- Anchors a handle inside a sheet-metal oven door.
- Datum: the door's vertical centreline and the underside of its top rim (mm).
- It lies on the inner side of the door's front sheet, which is 1 mm 430 stainless, visible from outside and 468 wide inside.
- Handle screws: four M4, at ±122, 22 and 55 below the rim. They are tightened from outside after the door is welded shut, when nobody can reach behind.
- Pull: about 120 N on each upper screw when someone leans on the handle.
- Wool, 41 thick, fills the door behind it and can be cut away locally.
- Warm and dry in there, with no access for the oven's life.
- One per door, 2,000 a year.

Threads that can't be reached must be captive. Pressed into the 1 mm front sheet, clinch nuts would mark the visible face and pull on thin metal. A separate strip behind it takes them instead.

It is 2 mm thick and 64 mm high, which leaves 11 mm or more between hole centres and edge. At 456 mm it runs almost the full inside width, so the handle's pull is led towards the door's stiff ends and doesn't dish the middle of the sheet.

The steel is 430 stainless like the skin: it welds to it without trouble and grows with it when warm. The strip is flat, so the laser finishes it in one operation, with four 5.4 mm holes for M4 clinch nuts and corners rounded to 3 mm.

CAD program (CadQuery, mm):

```python
"""Backing strip, drawn in its place in the oven.

The door's centreline is at x = 296 and the underside of its top rim at z = 345; y runs inwards from the door's outer face.
"""

import cadquery as cq

SHEET = 1
CLINCH_M4 = 5.4
JAMB_L = 58
JAMB_R = 534
MID_X = (JAMB_L + JAMB_R) / 2
BACKING_L, BACKING_H, BACKING_T, BACKING_Z = 456, 64, 2, 311  # behind the handle
BAR_Z = 338
HANDLE_L = 274
PAD_HOLES = [(15, -48), (15, -15)]
HANDLE_SCREWS = [(MID_X + s * (HANDLE_L / 2 - x), BAR_Z + z) for s in (-1, 1) for x, z in PAD_HOLES]

strip = (
    cq.Workplane("XZ", origin=(MID_X, SHEET, BACKING_Z))
    .rect(BACKING_L, BACKING_H)
    .extrude(-BACKING_T)
    .edges("|Y")
    .fillet(3)
    .copyWorkplane(cq.Workplane("XZ", origin=(0, SHEET, 0)))
    .pushPoints(HANDLE_SCREWS)
    .hole(CLINCH_M4)
)

result = strip
```
